The flat main frame of a small quadcopter; it carries everything else. Datum: midway between the motors, nose toward −y, sizes in mm.

- Motors at (±51.2, ±40.0): four M2 on a 9 circle, middle 4.5 open. Their 7 long screws also pass a 2 thick guard hub and should enter the motor by 2.
- M2 clearance holes for circuit boards: 20 x 20 pattern about (0, 18). For posts: (±10.5, −15.8) and (0, 44). For nose spacers: (0, −30) and (0, −22).
- Two upright nose plates, 2 thick, inside faces 20.1 apart. They stand on the frame behind y = −34 and drop past it ahead of that line, with square inner corners.
- A battery of 70 g hangs below on a strap 10 wide and 1 thick, near y = −3.
- Loads: 1.8 N thrust a motor; in a crash 37 N up or down at a front motor.
- 3,000 a year.

All interfaces lie in one plane, so a flat plate drilled and routed from phenolic laminate does the job without tooling, and it insulates under the boards. The motor screws set the thickness: 7 less 2 for the guard and 2 in the motor leaves 3 mm.

Unswept front arms would meet the body at y = −40, where the nose plates are. I sweep all four by 20°, so they join the 30 mm wide body behind the shoulders. At 8 mm wide an arm has 12 mm³ of section modulus and a lever of 38.5 mm. Thrust gives 6 MPa. The 37 N crash load gives 119 MPa, close to the laminate's strength of about 130, so the arm is the weak spot.

A tongue 19.9 mm wide fits between the nose plates with 0.1 mm a side. Round 1.1 mm reliefs at its corners let the square plates seat. The strap slots are 12.5 x 2.5 mm.

The part in CadQuery (millimetres):

```python
"""Base plate."""

import math
import cadquery as cq

SIDES = (1, -1)  # left, right
M2_CLEAR = 2.2
WHEELBASE, DIAGONAL = 130, 38
MOTOR_X = WHEELBASE / 2 * math.cos(math.radians(DIAGONAL))
MOTOR_Y = WHEELBASE / 2 * math.sin(math.radians(DIAGONAL))
ARM_SWEEP, ARM_W = 20, 8
BASE_T = 3
BODY_HALF = 15
TONGUE_Y, SHOULDER_Y, SHOULDER_HALF, JOINT_PLAY, CORNER_RELIEF = -37.3, -34, 13, 0.2, 1.1  # the nose plates straddle the tongue and butt on the shoulders
TAIL_Y, TAIL_HALF, SHELF_Y = 47.2, 9.5, 42
STRAP_X = 10
STRAP_Y = -3
STRAP_SLOT = (12.5, 2.5)
MOTOR_PCD = 9
MOTOR_RELIEF = 4.5
CAMERA_W = 20.1
NOSE_X = CAMERA_W / 2
SPACER_YS = (-30, -22)
SHOULDER = (NOSE_X - JOINT_PLAY / 2, SHOULDER_Y)  # the left one's inside corner
STACK_Y = 18
STACK_PITCH = 20
STACK_HOLES = [(a * STACK_PITCH / 2, b * STACK_PITCH / 2) for a in SIDES for b in SIDES]
TAIL_POST = (0, 44)
POSTS = [(10.5, -15.8), (-10.5, -15.8), TAIL_POST]


def rounded(corners):
    """A closed outline through corners (u, v, radius)."""
    points, arcs = [cq.Vector(u, v) for u, v, _ in corners], []
    for k, (p, (_, _, r)) in enumerate(zip(points, corners)):
        a, b = (points[k - 1] - p).normalized(), (points[(k + 1) % len(points)] - p).normalized()
        half = math.acos(a.dot(b)) / 2
        arcs.append((p + a * (r / math.tan(half)), p + (a + b).normalized() * (r / math.sin(half) - r), p + b * (r / math.tan(half))) if r else (p,))
    last = arcs[-1][-1]
    outline = cq.Workplane("XY").moveTo(last.x, last.y)
    for arc in arcs:
        if (arc[0] - last).Length > 1e-6:
            outline = outline.lineTo(arc[0].x, arc[0].y)
        if len(arc) == 3:
            outline = outline.threePointArc((arc[1].x, arc[1].y), (arc[2].x, arc[2].y))
        last = arc[-1]
    return outline.close()


def mirrored(half):
    return half + [(-u, v, r) for u, v, r in half[::-1]]


def along(origin, angle, u, v=0):
    """The point u along and v across a line that leaves origin at angle."""
    c, s = math.cos(math.radians(angle)), math.sin(math.radians(angle))
    return origin[0] + u * c - v * s, origin[1] + u * s + v * c


MOTORS = [(side * MOTOR_X, end * MOTOR_Y) for side in SIDES for end in SIDES]
MOTOR_HOLES = [
    along((side * MOTOR_X, end * MOTOR_Y), side * end * ARM_SWEEP + 45 + 90 * k, MOTOR_PCD / 2)
    for side in SIDES
    for end in SIDES
    for k in range(4)
]


def arm_corners(end):
    """The left arm's outline, from its front edge round the motor pad to its rear edge."""
    pad = [(-12.5, ARM_W / 2, 10), (-5.5, 7.5, 6), (5.5, 7.5, 5), (10, 2.5, 4)]
    return [(*along((MOTOR_X, end * MOTOR_Y), end * ARM_SWEEP, u, v), r) for u, v, r in [(u, -v, r) for u, v, r in pad] + pad[::-1]]


def arm_root(x, edge):
    """How far from the middle an arm's inner (-1) or outer (1) edge lies at x."""
    return MOTOR_Y - (MOTOR_X - x) * math.tan(math.radians(ARM_SWEEP)) + edge * ARM_W / 2 / math.cos(math.radians(ARM_SWEEP))


def base_outline():
    nose = [(SHOULDER[0], TONGUE_Y, 1), (*SHOULDER, 0), (SHOULDER_HALF, SHOULDER_Y, 0.8), (SHOULDER_HALF, -arm_root(SHOULDER_HALF, 1), 1.8)]
    waist = [(BODY_HALF, -arm_root(BODY_HALF, -1), 8), (BODY_HALF, arm_root(BODY_HALF, -1), 8)]
    tail = [(TAIL_HALF + 3, arm_root(TAIL_HALF + 3, 1), 4), (TAIL_HALF, 34, 3), (TAIL_HALF, SHELF_Y, 2), (2.5, TAIL_Y, 3)]
    return rounded(mirrored(nose + arm_corners(-1) + waist + arm_corners(1) + tail))


strap_slots = (
    cq.Workplane("XY")
    .pushPoints([(side * STRAP_X, STRAP_Y) for side in SIDES])
    .rect(STRAP_SLOT[1], STRAP_SLOT[0])
    .extrude(BASE_T)
    .edges("|Z")
    .fillet(1.1)
)

plate = base_outline().extrude(BASE_T).cut(strap_slots)
plate = plate.pushPoints([(side * SHOULDER[0], SHOULDER_Y) for side in SIDES]).circle(CORNER_RELIEF / 2).cutBlind(BASE_T)
plate = plate.pushPoints(MOTORS).circle(MOTOR_RELIEF / 2).cutBlind(BASE_T)
plate = (
    plate.pushPoints(MOTOR_HOLES + [(x, STACK_Y + y) for x, y in STACK_HOLES] + POSTS + [(0, y) for y in SPACER_YS])
    .circle(M2_CLEAR / 2)
    .cutBlind(BASE_T)
)

result = plate
```
